Design the pinion on the motor shaft of a micro servo. Distances count forward from the motor can's front face, in mm.

- It drives an acetal gear: 34 teeth, module 0.2, 20°, profile shift -0.4, teeth thinned by 0.05 for all the backlash, tip diameter 7.04. The gear's teeth lie from 1.8 to 2.6 and float 0.1 along the axis.
- Centre distance 4.3; it may run from 0.05 under to 0.08 over.
- Reduction between 3.5 and 4.
- Shaft 0.6 diameter, ending at 4.5, with eight straight ridges up to 0.68 diameter from 1.5 to 2.9. The motor's collar fills the first 0.8.
- Motor and pinion are later pushed together through a 2.38 hole.
- 0.24 mN m at stall, up to 63,000 rpm, no lubrication promised.
- 200,000 a year.

Centres of 4.3 mm at module 0.2 take 43 teeth in all, so the pinion has 9 and the reduction is 3.78. So few teeth would be deeply undercut; a shift of +0.4 module thickens their roots and matches the gear's shift.

The tip diameter is 2.34 mm. That still passes the 2.38 mm hole and gives a contact ratio of 1.37. The root is 1.44 mm, which leaves (1.44 - 0.59) / 2 = 0.42 mm of wall round the bore.

It is moulded in nylon, which runs dry against acetal better than acetal on itself. The tooth force is small: 0.24 / 0.9 = 0.27 N.

At 2.1 mm, the pinion is wide enough to overlap the gear by at least 0.5 mm on both sides, so axial float does not matter. The 0.59 mm bore is pressed over the ridges, which bite 0.09 mm on diameter. A small countersink on the motor's side starts it straight.

The model, in build123d:

```python
"""Pinion. z = 0 is its end toward the motor, 1.1 in front of the can's front face; z points forward."""

import math
from build123d import *

MODULE, PRESSURE_ANGLE = 0.2, 20
PINION_TEETH = 9
SHIFT = 0.4
LEAD_IN = 0.1
SHAFT_D = 0.6
PINION_D, PINION_ROOT_D = 2.34, 1.44
PINION_W = 2.1
ROOT_R = 0.3 * MODULE
GEAR_GRIP = 0.01  # the bore is this much under the plain shaft; the ridges' crests are 0.09 larger than the bore
PINION_BORE = SHAFT_D - GEAR_GRIP


def tooth_outline(teeth, shift, backlash, tip_d, root_d, first):
    """Involute teeth; first is the angle at which one of them stands."""
    pitch_r, angle = MODULE * teeth / 2, math.radians(PRESSURE_ANGLE)
    base_r = pitch_r * math.cos(angle)
    thickness = MODULE * (math.pi / 2 + 2 * shift * math.tan(angle)) - backlash

    def flank(r, side):
        roll = math.acos(min(base_r / r, 1))
        half = thickness / (2 * pitch_r) + math.tan(angle) - angle - math.tan(roll) + roll
        return r * math.cos(half), side * r * math.sin(half)

    radii = [base_r + (tip_d / 2 - base_r) * (k / 4) ** 2 for k in range(5)]
    with BuildSketch(mode=Mode.PRIVATE) as tooth:
        with BuildLine():
            for side in (1, -1):
                Line((0, 0), flank(base_r, side))
                Spline([flank(r, side) for r in radii])
            ThreePointArc(flank(tip_d / 2, 1), (tip_d / 2, 0), flank(tip_d / 2, -1))
        make_face()
    with BuildSketch(mode=Mode.PRIVATE) as outline:
        Circle(root_d / 2)
        with PolarLocations(0, teeth, start_angle=first):
            add(tooth.sketch)
        fillet([v for v in outline.vertices() if math.isclose(math.hypot(v.X, v.Y), root_d / 2, abs_tol=1e-4) and abs(v.Y) > 1e-6], ROOT_R)
    return outline.sketch


teeth = tooth_outline(PINION_TEETH, SHIFT, 0, PINION_D, PINION_ROOT_D, -90)
with BuildPart() as pinion:
    extrude(teeth, amount=PINION_W, dir=(0, 0, 1))
    with Locations(-Plane.XY):
        CounterSinkHole(PINION_BORE / 2, (PINION_BORE + LEAD_IN) / 2, counter_sink_angle=90)

result = pinion.part
```
